This is the front half of a solenoid kicker's plunger, eight a year; it joins the steel core to the kicking head and must not be drawn by the coil itself. With the core's front face as datum, the core is 11 mm across with an M8 × 1 thread 10.5 mm deep, the bore round the rod is 11.2 mm, and the 14 g head starts at 42.5 mm with a socket 8 mm across and 11.5 mm deep, crossed by a 3 mm pin 5 mm in. A fixed 3 mm key reaches from below to 3 mm from the axis and must stop the rod from turning; it stands at 37.25 mm at rest and at 10.25 mm after the 27 mm stroke, the end cushion gives 2.6 mm more, and the stop there slows the plunger at about 34,000 m/s².

Aluminium is not magnetic, so the coil pulls on the core alone, and it keeps the moving mass low. I turn the rod from 7075 and mill the keyway after.

The body is 11 mm across and 42.5 mm long. At the back an M8 × 1 stud 9 mm long screws into the core. Its relief is a half round of 1 mm radius, because a sharp undercut would crack under repeated blows. Rod and head weigh 27 g, so the stop pulls 0.027 × 34,000 = 920 N through the 6 mm relief, or 33 MPa before the notch's effect.

The keyway is 3.1 mm wide, 2.8 mm deep and 36 mm long. It runs 4.5 mm past the key at full stroke and 1.5 mm at rest, so the key does not take the blow when the end cushion gives its 2.6 mm. A 7.97 mm spigot, 10 mm long, enters the head and is cross-drilled for the pin.

The part in build123d (millimetres):

```python
"""Plunger rod. The non-magnetic front of the plunger; its keyway keeps the head level."""

from build123d import *

LEAD_IN = 0.3
KICK_STROKE = 27
PLUNGER_D = 11
SUPPORT_X = 13
SUPPORT_T = 8.5
RETURN_CUSHION = (17, 13, 2.5)
RETURN_SEAT = 1.5
TAIL_X, TAIL_FLANGE, TAIL_NECK, TAIL_COLLAR, TAIL_SHANK = -83.5, 3.5, 5, 1.5, 2
CORE_L = 51.5
STUD_D = 8
STUD_L = 9
STUD_RELIEF_R = 1
ROD_SPIGOT_D = 8
ROD_SPIGOT_L = 10
CROSS_PIN_X = 5
KEY_D = 3
KEY_W = 3.1
KEY_DEPTH = 2.8
KEY_X = SUPPORT_X + SUPPORT_T / 2
TAIL_L = TAIL_FLANGE + TAIL_NECK + TAIL_COLLAR + TAIL_SHANK
ROD_X = TAIL_X + TAIL_L + CORE_L
RETURN_X = SUPPORT_X + SUPPORT_T - RETURN_SEAT
HEAD_AT = RETURN_X + RETURN_CUSHION[2]
ROD_L = HEAD_AT - ROD_X
KEYWAY = (KEY_X - ROD_X - KICK_STROKE - 6, KEY_X - ROD_X + 3)  # runs on past both ends of the stroke, while the cushions give


def outline(corners, arcs=None):
    """A face through corners (x, y) or (x, y, fillet); arcs gives the radius of the side that starts at a corner."""
    with BuildSketch() as sketch:
        with BuildLine():
            for k, (a, b) in enumerate(zip(corners, corners[1:] + corners[:1])):
                RadiusArc(a[:2], b[:2], arcs[k]) if arcs and k in arcs else Line(a[:2], b[:2])
        make_face()
        for x, y, radius in (c for c in corners if len(c) == 3):
            fillet(sketch.vertices().sort_by_distance((x, y, 0))[0], radius)
    face = sketch.face()
    return face if face.normal_at().Z > 0 else -face


def turned(profile, arcs=None):
    """The half section of a turned piece, from (diameter, z) corners."""
    return Plane.XZ * outline([(d / 2, z) for d, z in profile], arcs)


def facing(origin, direction, turn=0):
    """A place whose z axis points along direction; x lies level, then is turned about z."""
    way = Vector(direction)
    level = Vector(0, 0, 1).cross(way) if abs(way.Z) < 0.9 else Vector(1, 0, 0)
    return Plane(origin, level, way).location * Rot(0, 0, turn)


def stud_tip():
    return [(STUD_D - 1.5, -STUD_L), (STUD_D, 0.75 - STUD_L)]


def studded(profile):
    """The half section of a piece with an M8 x 1 stud below z = 0; the thread's relief is a half round, against fatigue."""
    r = STUD_RELIEF_R
    return turned([(0, -STUD_L), *stud_tip(), (STUD_D, -2 * r), (STUD_D - 2 * r, -r), (STUD_D, 0), *profile, (0, profile[-1][1])], {3: r, 4: r})


def rod_profile():
    spigot, end = ROD_SPIGOT_D - 0.03, ROD_L + ROD_SPIGOT_L
    return [(PLUNGER_D, 0), (PLUNGER_D, ROD_L), (spigot, ROD_L), (spigot, end - LEAD_IN), (spigot - 2 * LEAD_IN, end)]


section = studded(rod_profile())
with BuildPart() as rod:
    revolve(section, Axis.Z)
    with BuildSketch(Plane.XZ.offset(PLUNGER_D / 2 - KEY_DEPTH)):
        with Locations((0, sum(KEYWAY) / 2)):
            SlotOverall(KEYWAY[1] - KEYWAY[0], KEY_W, rotation=90)
    extrude(amount=KEY_DEPTH, mode=Mode.SUBTRACT)
    with Locations(facing((0, 0, ROD_L + CROSS_PIN_X), (1, 0, 0))):
        Hole(KEY_D / 2)

result = rod.part
```
